Slot sensors report the position of a slide's carriage, and each needs a mount that users can shift along a T-slot in the slide's side and lock with two M3 hexagon screws, 10 mm apart, into a nut plate. Taking the slot's centre line on the side face as datum, a flag 1 mm thick travels along the slot 13.5 mm out, its tip 3 mm up. The sensor is 13.6 mm wide and 15.5 high, with an upward slot 5 wide and 9 deep centred on its width; two M3 screws, 7 mm apart across it, hold its 3 mm ear, and it may have to face either way along the slide. The bed is 29.5 mm below and the carriage passes 14.5 mm above. Loads are a plug pushed on by hand, the air is dry, and 3,000 are needed a year.

An angle of 1.5 mm DC01, punched and bent, is stiff enough for a plug. Its shelf lies 5.5 mm below the slot's line. The sensor's slot then bottoms 1 mm above the line, 2 mm under the flag's tip, and the sensor's top stays below the carriage.

The shelf reaches 20.5 mm out, just past the sensor's outer side at 20.3. It has two pairs of threads, 12 mm apart along the slide, so the sensor can face either way. A 1.5 mm sheet holds only three turns of M3, so collars are drawn down 1.3 mm to nearly double that.

The upright is 20 mm wide, with two 3.4 mm holes 10 mm apart. Two screws stop it from tilting. The holes lie under 3 mm from the bend and would be pulled oval, so they are drilled after bending. Between the hexagon heads and the sensor about 3 mm is left for a thin spanner from above.

The model, in OpenSCAD:

```openscad
/*
Sensor bracket.

x runs along the slide from the bracket's middle, y = 0 is the slide's side face with -y outward, and z = 0 is the bed,
so the slot's centre line lies at z = SLOT_Z. SENSOR_Y alone counts from the slide's middle plane, WIDTH / 2 behind the face.
*/

$fn = 96;
eps = 0.01;

M3_D = 3;
M3_CLEAR = 3.4;  // clearance hole
WIDTH = 65;
SLOT_Z = 29.5;
SENSOR_Y = -46;
SHELF_Z = 24;
SENSOR_HOLE_PITCH = 7;
BRACKET_W = 20;
BRACKET_T = 1.5;
BRACKET_BEND_R = 1;
BRACKET_CORNER_R = 2;
BRACKET_TOP = 35;
BRACKET_REACH = 20.5;
SHELF_HOLE_PITCH = 12;
BRACKET_HOLE_PITCH = 10;  // leaves a spanner room at each screw of two brackets side by side
NECK_H = 1.3;  // collars drawn down from the shelf, which lengthen the sensor's threads

under = SHELF_Z - BRACKET_T;
bend_outer_r = BRACKET_BEND_R + BRACKET_T;

// Quarter arc of the bend, from angle a to angle b
function bend(r, a, b) =
    [for (i = [0 : $fn / 4])
        let (t = a + (b - a) * i / ($fn / 4))
        [-bend_outer_r + r * cos(t), under + bend_outer_r + r * sin(t)]];

// The face across the body, in y and z
module section() {
    polygon(concat(
        [[-BRACKET_T, BRACKET_TOP], [0, BRACKET_TOP]],
        bend(bend_outer_r, 0, -90),
        [[-BRACKET_REACH, under], [-BRACKET_REACH, SHELF_Z]],
        bend(BRACKET_BEND_R, -90, 0)
    ));
}

// Cutter that rounds a corner at the origin, with the body towards -x and -y
module rounding(r) {
    linear_extrude(BRACKET_T + 2 * eps, center = true)
        translate([-r, -r])
            difference() {
                square(r + eps);
                circle(r);
            }
}

module sensor_spots() {
    translate([0, SENSOR_Y + WIDTH / 2, under])  // a pair at each end, for a sensor either way round
        for (x = [-1, 1] * SHELF_HOLE_PITCH / 2, y = [-1, 1] * SENSOR_HOLE_PITCH / 2)
            translate([x, y, 0])
                children();
}

module bracket() {
    difference() {
        union() {
            rotate([90, 0, 90])
                linear_extrude(BRACKET_W, center = true)
                    section();
            sensor_spots()
                translate([0, 0, -NECK_H])
                    cylinder(d = M3_D + BRACKET_T, h = NECK_H + BRACKET_T / 2);
        }

        for (side = [0, 1])
            mirror([side, 0, 0]) {
                translate([BRACKET_W / 2, -BRACKET_T / 2, BRACKET_TOP])
                    rotate([90, 0, 0])
                        rounding(BRACKET_CORNER_R);
                translate([BRACKET_W / 2, -BRACKET_REACH, under + BRACKET_T / 2])
                    mirror([0, 1, 0])
                        rounding(BRACKET_CORNER_R / 2);
            }

        for (x = [-1, 1] * BRACKET_HOLE_PITCH / 2)
            translate([x, -BRACKET_T / 2, SLOT_Z])
                rotate([90, 0, 0])
                    cylinder(d = M3_CLEAR, h = BRACKET_T + 2 * eps, center = true);

        sensor_spots()
            translate([0, 0, -NECK_H - eps])
                cylinder(d = M3_D, h = NECK_H + BRACKET_T + 2 * eps);
    }
}

bracket();
```
